Flaps and ailerons of an unmanned aircraft are hollow, each closed by an upper and a lower half. This is the upper half. Datum: the hinge line, at the middle of the surface's length.

- It must serve at any of eight places, four on each wing.
- The fixed ribs beside it leave 574 mm. A bush flange of 1 mm and 0.8 mm of end play come off at each end.
- Its outside continues the wing's flats. These are tangent to a circle of 22.6 mm radius about the hinge and close at 8° each to the middle plane, towards a point 162.4 mm aft.
- The lower half has the same outline and meets it in the middle plane.
- Three ribs, 4 mm thick, support it at -283, -4.5 and +283 mm.
- The surface turns up to 30°. The drive puts in up to about 16 N·m at the middle rib.
- Outdoors, up to 190 km/h.
- 160 a year.

Eight places and one outline mean that a single forming tool can make every piece, provided the section is constant and both ends are alike. I form it from ASA sheet, which stands the weather, over a tool of its inside, so the face that meets the ribs is the accurate one.

The length is 574 - 2 x 1.8 = 570.4 mm. The wall is 1 mm. The nose is an arc of 22.6 mm radius about the hinge, so the gap to the wing stays the same as the surface turns. Behind it the flat runs aft at 8°.

A feather edge can't be formed or bonded, so the skin stops 155 mm behind the hinge, where its inside meets the middle plane. This leaves a blunt edge about 1 mm thick on each half. The joint face is trimmed 0.08 mm short of the middle plane for glue.

CAD program (CadQuery, mm):

```python
"""Wing surface skin."""

import math
import cadquery as cq

SKIN_WALL = 1
THIN_PLY = 4

TAIL = 162  # Y of the trailing edge
UPPER, LOWER = 12, 4  # slope of the flat
RIBS = (240, 818)
HINGE_BUSH = (8, 8, 12, 1)
END_PLAY = 0.8
SKIN_BOND = 0.08


def sin(degrees):
    return math.sin(math.radians(degrees))


def cos(degrees):
    return math.cos(math.radians(degrees))


# Half the angle of the trailing edge, and the control surface's chord behind the hinge
half = (UPPER + LOWER) / 2
chord = TAIL / cos((UPPER - LOWER) / 2)

gap = THIN_PLY / 2 + HINGE_BUSH[3] + END_PLAY
length = RIBS[1] - RIBS[0] - 2 * gap


def surface_section(depth):
    """Nose radius, and the points where the flank leaves the nose and where it meets the middle line, depth under the skin."""
    radius = chord * sin(half) - depth
    return radius, (radius * sin(half), radius * cos(half)), (chord - depth / sin(half), 0)


# Half of a control surface: x along its hinge from its middle, y aft. The wing's ends in a blunt edge.
r0, shoulder0, _ = surface_section(0)
r1, shoulder1, end1 = surface_section(SKIN_WALL)
end0 = (end1[0], SKIN_WALL / cos(half))

skin = (
    cq.Workplane("YZ")
    .moveTo(-r0, 0)
    .threePointArc((-r0 * cos(45), r0 * sin(45)), shoulder0)
    .lineTo(*end0)
    .lineTo(*end1)
    .lineTo(*shoulder1)
    .threePointArc((-r1 * cos(45), r1 * sin(45)), (-r1, 0))
    .close()
    .extrude(length / 2, both=True)
)

# A formed half skin is trimmed a glue line short of the chord's plane.
glue_line = cq.Workplane("XY", origin=(0, 0, SKIN_BOND)).box(
    length + 10, 400, 99, centered=(True, True, False)
)

result = skin.intersect(glue_line)
```
